Vacuum gauges leave us with a smooth sealing face and an open port. Both must arrive clean and unscratched, and the customer then removes the protection by hand without tools.

The port is a steel flange 30 mm across. Its flat sealing face is zero. In the middle is a recess 17.2 mm across and 2.5 mm deep, with a smaller bore beyond that leads to a delicate sensor. Nothing may drop into it or leave a residue. The flange's edge and back should stay free, as some customers check them on arrival.

It must stay on through shipping and handling, yet pull off with less than 20 N. It never sees vacuum. We need 6,000 a year, and it gets thrown away, so keep it cheap.

The edge has to stay free, so the cover grips inside the recess. It is one LDPE moulding, soft enough not to mark the steel and to squeeze in without tools.

A hollow spigot, 17.45 mm across, is 0.25 tight in the recess. Its wall is about 0.8 mm where it grips, thin enough to yield. It reaches 2.3 mm down, 0.2 short of the floor, and its tip narrows by 0.2 mm a side to lead it in. The pull-off force is estimated at 12 N and needs testing.

Outside, a rounded cap 28 mm across and 5 high covers the sealing face and leaves 1 mm of the flange's edge showing. It narrows to 25.6 mm at the foot, so fingers get under its widest line, and the mould parts on that same line.

The roof is 1.3 mm thick. The hollows inside the spigot and round it save plastic and taper so that the core pulls out.

CAD program (OpenSCAD, mm):

```openscad
// Port cover. Keeps dust out of the port and knocks off the sealing face; it pulls off with about 12 N.

$fn = 96;

RECESS_D = 17.2;

// black cover on the sealing face
COVER_D = 28;
COVER_H = 5;
COVER_FOOT = 25.6;

// its spigot grips in the recess
COVER_ROOM = 24.4;
COVER_T = 1.3;
GRIP_TIGHT = 0.25;
GRIP_WALL = 1;
GRIP_DEEP = 2.3;
GRIP_LEAD = 0.4;

spigot = (RECESS_D + GRIP_TIGHT) / 2;
under = COVER_H - COVER_T;

steps = 24; // segments in each arc of the section

// The rim is upright at its widest, halfway up, and curves in to the foot and to the top.
rim_r = COVER_H / 2;
foot_in = (COVER_D - COVER_FOOT) / 2;
foot_r = (foot_in^2 + rim_r^2) / (2 * foot_in);
foot_angle = asin(rim_r / foot_r);

function arc(centre, r, start, end, n = steps) =
    [for (i = [0 : n]) let (a = start + (end - start) * i / n)
        centre + r * [cos(a), sin(a)]];

// Points that round corner p, on the way from a to b
function fillet(a, p, b, r) =
    let (
        u = (a - p) / norm(a - p),
        v = (b - p) / norm(b - p),
        half = acos(u * v) / 2,
        centre = p + (u + v) / norm(u + v) * r / sin(half),
        first = p + u * r / tan(half) - centre,
        start = atan2(first[1], first[0]),
        turn = sign(cross(v, u)) * (180 - 2 * half)
    )
    arc(centre, r, start, start + turn);

module section() {
    grip_top = [spigot - GRIP_WALL + 0.1, under];
    grip_end = [spigot - GRIP_WALL + 0.2, -GRIP_DEEP];
    spigot_foot = [spigot, 0];
    spigot_top = [spigot + 0.1, under];
    room_top = [COVER_ROOM / 2 - 0.1, under];
    room_foot = [COVER_ROOM / 2, 0];

    polygon(concat(
        [for (i = [0 : steps - 1]) let (a = -foot_angle * (1 - i / steps))
            [COVER_D / 2 - foot_r + foot_r * cos(a), rim_r + foot_r * sin(a)]],
        arc([COVER_D / 2 - rim_r, rim_r], rim_r, 0, 90),
        [[0, COVER_H], [0, under]],
        fillet([0, under], grip_top, grip_end, COVER_T / 2),
        [
            grip_end,
            [spigot - GRIP_LEAD / 2, -GRIP_DEEP],
            [spigot, 2 * GRIP_LEAD - GRIP_DEEP],
            spigot_foot
        ],
        fillet(spigot_foot, spigot_top, room_top, COVER_T / 2),
        fillet(spigot_top, room_top, room_foot, COVER_T / 2),
        [room_foot]
    ));
}

module cover() {
    rotate_extrude() section();
}

cover();
```
